In the latch of an incubator's door, two levers, the catch and the handle, each turn on one of these pins, so 800 are needed a year for 400 doors. Measured outward from the door's edge, the pin is carried by a 6.1 mm hole in the edge's 1.5 mm sheet and by a 6 mm hole in the latch's body from 18 to 25 mm; between them runs a lever 16 mm thick with an 8 mm bore, beside a 1.6 mm washer, and nothing may stand out beyond 25 mm, while 5 mm are free behind the sheet. The worst load comes when someone pushes the door shut by the handle: 55 N at 100 mm, held by a stop 28 mm from the pin, puts about 200 N across it, and 70% ethanol may run in.

The pin has to stay in place without a clip or a head, since there is room for neither outside. It is therefore stepped: a thick barrel between two thinner ends. Once the latch's body is screwed to the door, the barrel can't pass either hole, and the pin is captive.

The barrel is 7.95 mm across, 0.05 mm under the lever's bore, so the lever turns freely without rattling. It is 17.9 mm long in the 18 mm gap. The ends are 5.95 mm across. The outer one finishes flush with the latch's body; the inner one is 3 mm long and passes right through the 1.5 mm sheet, so end play can't free it.

Carried at both ends, the pin sees little stress: about 106 of the 200 N fall on the inner end, which bends the barrel with at most 106 × 10.45 / 49.3 = 22 MPa.

It is turned from stainless steel 303, which cuts well and needs no plating against ethanol and damp.

The part in CadQuery (millimetres):

```python
"""Latch pin."""

import cadquery as cq

T = 1.5
LEVER_BORE = 8
SPIGOT = 6
PLAY = 0.05
LATCH_T = 25
LATCH_GAP = 18


def latch_pin_outline():
    """(radius, z): a barrel between two spigots, one in the door's wall and one in the latch body."""
    small, large, top = (SPIGOT - PLAY) / 2, (LEVER_BORE - PLAY) / 2, LATCH_GAP - PLAY
    return [(small, -2 * T), (small, PLAY), (large, PLAY), (large, top), (small, top), (small, LATCH_T)]


points = [(0, -2 * T), *latch_pin_outline(), (0, LATCH_T)]

result = cq.Workplane("XZ").polyline(points).close().revolve(360, (0, 0, 0), (0, 1, 0))
```
